- Job: keeps water out of a robot's hull under a removable deck lid.
- Datum: the lid's front edge and the hull's centre line.
- The lid is 450 mm wide and 246 mm long. It rests on the hull sides' top edges, 10 mm wide, and at front and rear on ledges that give it about 11.5 mm. The ledges stop 0.5 mm short of the hull sides, and fixed decks lie 0.5 mm before and behind the lid.
- Eight M5 screws: at ±220 mm, 34.5, 124.5 and 214.5 mm back; and at ±110 mm, 5.5 mm back. The rear edge has none.
- Each screw has a steel stop ring, 7 mm across and 2 mm high, which sets the gap under the lid.
- Two 9 kg batteries stand on the lid.
- Rain and hosing; the lid comes off for service.
- 60 a year.

The stop rings fix the gap at 2 mm, so the thickness follows from the squeeze. Sponge 3 mm thick is pressed by a third: enough to fill small errors in a welded hull without bending the lid much between screws. Closed cells keep it from soaking up water.

It is laser cut in one piece from sheet, so it has no corner joints to leak. The hull under it has: at each corner the 0.5 mm slot between ledge and hull side reaches out past the sponge, and water from the joint between lid and deck can run down it into the hull. These four slots must be filled with silicone sealant, flush with the ledge's top, and left to cure before the gasket is laid. The frame is 11 mm wide along the sides and 11.5 mm at the ends. The eight 7 mm holes fit round the stop rings and keep them in place while the lid is lowered. At the side screws only 1.5 mm of sponge is left outside the hole. Inside it 2.5 mm remains, of which 1.5 mm lies on the hull's edge and seals.

The rear edge relies on the lid's stiffness and the batteries' weight. That stretch is the one to watch in a hose test.

The model, in CadQuery:

```python
"""Lid gasket."""

import cadquery as cq

HULL_HALF = 225
WALL = 10
RIM_Z = 335
INSIDE = HULL_HALF - WALL
LID_FROM = -75
LID_TO = 172
LEDGE_WIDE = 24
RIM_X = HULL_HALF - WALL / 2
LID_SCREWS_Y = (-40, 50, 140)
LEDGE_SCREWS_X = (-110, 110)


def oblong(u0, u1, v0, v1, z0, z1, r):
    return (
        cq.Workplane("XY", origin=((u0 + u1) / 2, (v0 + v1) / 2, z0))
        .rect(u1 - u0, v1 - v0)
        .extrude(z1 - z0)
        .edges("|Z")
        .fillet(r)
    )


def rim_screws(rows):
    return [(side * RIM_X, y) for side in (1, -1) for y in rows]


def ledge_screws(y):
    return [(x, y) for x in LEDGE_SCREWS_X]


def lid_screws():
    return rim_screws(LID_SCREWS_Y) + ledge_screws(LID_FROM + LEDGE_WIDE / 4)


def make_lid_gasket():
    """Closed-cell sponge, 3 thick, drawn free; the lid squeezes it to 2, down to the stop rings in its holes.

    X is measured from the hull's centre line. Y runs to the rear, with the lid's front edge at -74.5. Z is up, with the hull's top edge at 335.
    """
    low, high = RIM_Z - 0.5, RIM_Z + 2.5
    sheet = oblong(-HULL_HALF, HULL_HALF, LID_FROM + 0.5, LID_TO - 0.5, low, high, 2)
    opening = oblong(1 - INSIDE, INSIDE - 1, LID_FROM + LEDGE_WIDE / 2, LID_TO - LEDGE_WIDE / 2, low, high, 3)
    holes = cq.Workplane("XY").workplane(offset=low).pushPoints(lid_screws()).circle(7 / 2).extrude(high - low)
    return sheet.cut(opening).cut(holes)


result = make_lid_gasket()
```
